Wanted: a reinforcement for the open front end of a telescopic crane boom's outermost tube. The tube is 350 mm wide and 520 mm high outside, of 5 mm steel, with 85 × 85 mm chamfers and 20 mm outside bend radii. It is folded in two halves and welded along top and bottom, and its widths hold to 3 mm. The next tube slides in it on pads in the four chamfers, 160 mm long, which begin 5 mm behind the end. With the boom fully out, each lower pad presses outward with about 180 kN. The pads bear in the bends of the chamfers, and a second ring, without ears, is welded round the tube over their middle. The same part leads two lines along the boom's left side. From the tube's centre, a hose guide of 29.7 mm sits 200 mm out and 275 mm up, and a 6 mm measuring cable passes 225 mm out and 135 mm down. The cable comes taut from a spring reel 1.2 m behind the end, which it leaves 290 mm out and 284 mm down. It works outdoors; 30 a year.

Pads that press with 180 kN at the end of a 5 mm tube would spread its mouth, so I close the mouth with a stiff ring. It is cut from 12 mm S355 and stands 20 mm proud of the tube all round, set on edge to the load. Fitted flush with the tube's end, it lies over the front 7 mm of the pads, and the second ring backs their middle.

The opening follows the octagon with 0.5 mm of room a side, and each ring is cut for its own tube. Cut to the nominal size, it would lack 1 mm a side on a tube 3 mm over size, which needs 1.5 mm, and wouldn't slide on. So the welded tube's two seams are ground flush at its mouth, the mouth is measured across its flats and chamfers, and these sizes go into the program before the ring is cut. The ring then slides on and can be welded round without packing.

Two ears grow out of the same plate, so the lines need no brackets. The upper one has a 30 mm hole for the hose guide. The lower one has a 16 mm hole for the measuring cable. Coming from its reel, the cable turns by about 8° here, and in a bare hole it would drag over the laser-cut edge whenever the boom telescopes. So it runs in a nylon bush with a 9 mm bore and rounded mouths. The bush is turned 0.2 mm larger than the painted hole and pressed in. Both ears are rounded bars that run well into the ring. Everything is one flat laser-cut outline, painted after welding.

The part in build123d (millimetres):

```python
"""Collar 1. X points out of the tube's mouth, Y to the boom's left and Z up. The tube's centre is at y = 0, z = -175, and the face at x = 12 is flush with the tube's end."""

import math
from build123d import *

# The tube's nominal sizes. Before a ring is cut, those of its own welded tube, measured at the mouth, take their place
BOOM_HALF, BOOM_TOP, BOOM_BOTTOM, BOOM_CHAMFER, BOOM_BEND = 175, 85, -435, 85, 15
BOOM_T = 5
PAD_T = 15
PAD_PLAY = 0.5
BOOM_STEP = BOOM_T + PAD_T + PAD_PLAY
COLLAR_T = 12
RING_PLAY = 0.5  # on each side of the measured tube
ADD = Mode.ADD
CUT = Mode.SUBTRACT
X, Y, Z = Vector(1, 0, 0), Vector(0, 1, 0), Vector(0, 0, 1)


def rounded_path(corners, radii, closed):
    """Lines through the corners, with an arc of the given radius in each."""
    runs = []
    for k, (p, r) in enumerate(zip(corners, radii)):
        if not r:
            runs.append([p])
            continue
        a, b = (corners[k - 1] - p).normalized(), (corners[(k + 1) % len(corners)] - p).normalized()
        half = math.radians(a.get_angle(b)) / 2
        runs.append([p + a * (r / math.tan(half)), p + (a + b).normalized() * (r / math.sin(half) - r), p + b * (r / math.tan(half))])
    edges = []
    for run, following in zip(runs, runs[1:] + runs[:closed]):
        edges += [Edge.make_three_point_arc(*run)] if len(run) == 3 else []
        edges += [Edge.make_line(run[-1], following[0])] if (run[-1] - following[0]).length > 1e-4 else []
    return Wire(edges)


def outline(points):
    """A face through points (u, v) or (u, v, corner radius)."""
    turn = sum(a[0] * b[1] - a[1] * b[0] for a, b in zip(points, [*points[1:], points[0]]))
    points = points if turn > 0 else points[::-1]
    return Face(rounded_path([Vector(p[0], p[1]) for p in points], [p[2] if len(p) > 2 else 0 for p in points], True))


def disc(d, centre=(0, 0)):
    return Face(Wire.make_circle(d / 2, Plane((*centre, 0))))


def beside(points, offset, closed=False):
    """The polyline moved to its left by offset."""
    moved, n = [], len(points)
    for k, p in enumerate(points):
        pairs = [(points[(k - 1) % n], p)] * (closed or k > 0) + [(p, points[(k + 1) % n])] * (closed or k < n - 1)
        normals = [Vector(a[1] - b[1], b[0] - a[0]).normalized() for a, b in pairs]
        shift = (normals[0] + normals[-1]) * (offset / (1 + normals[0].dot(normals[-1])))
        moved.append((p[0] + shift.X, p[1] + shift.Y, *([max(p[2] - offset, 1) if p[2] else 0] if len(p) > 2 else [])))
    return moved


def eye_bar(a, b, r):
    """The outline of a bar with round ends about a and b."""
    way = (Vector(*b) - Vector(*a)).normalized() * r
    return [(p[0] + s * way.X - side * way.Y, p[1] + s * way.Y + side * way.X, r) for p, s, side in ((a, -1, 1), (a, -1, -1), (b, 1, -1), (b, 1, 1))]


def slab(axis, span, shape, mode=ADD):
    """Extrudes an outline, or a face, over span along the axis."""
    across, way = {"X": (Plane.YZ.offset(min(span)), X), "Y": (Plane.XZ.offset(-min(span)), Y), "Z": (Plane.XY.offset(min(span)), Z)}[axis]
    extrude(across * (outline(shape) if isinstance(shape, list) else shape), abs(span[1] - span[0]), dir=way, mode=mode)


def rounds(axis, span, d, centres=((0, 0),), mode=ADD):
    slab(axis, span, Sketch([disc(d, c) for c in centres]), mode)


def holes(axis, span, d, centres=((0, 0),)):
    rounds(axis, span, d, centres, CUT)


def boom_outline(k, grow=0.0):
    """The outside of section k (0 is the base), counter-clockwise from the +y end of its bottom."""
    h, top, low, c = BOOM_HALF, BOOM_TOP, BOOM_BOTTOM, BOOM_CHAMFER
    half = [(h - c, low), (h, low + c), (h, top - c), (h - c, top)]
    return beside(half + [(-y, z) for y, z in half[::-1]], k * BOOM_STEP - grow, True)


HOSE_EYE, HOSE_EYE_D, CABLE_EYE = (200, 100), 30, (225, -310)
k = 0
ears = True

with BuildPart() as part:
    slab("X", (0, COLLAR_T), [(*p, 25) for p in boom_outline(k, 20)])
    if ears:
        top, side = BOOM_TOP - k * BOOM_STEP, BOOM_HALF - k * BOOM_STEP
        slab("X", (0, COLLAR_T), eye_bar((side - 50, top - 50), (HOSE_EYE[0], HOSE_EYE[1]), 26))
        slab("X", (0, COLLAR_T), eye_bar((side, CABLE_EYE[1]), CABLE_EYE, 20))
        holes("X", (0, COLLAR_T), HOSE_EYE_D, [HOSE_EYE])
        holes("X", (0, COLLAR_T), 16, [CABLE_EYE])  # for the cable's nylon bush
    slab("X", (0, COLLAR_T), [(*p, BOOM_BEND + BOOM_T) for p in boom_outline(k, RING_PLAY)], CUT)

result = part.part
```
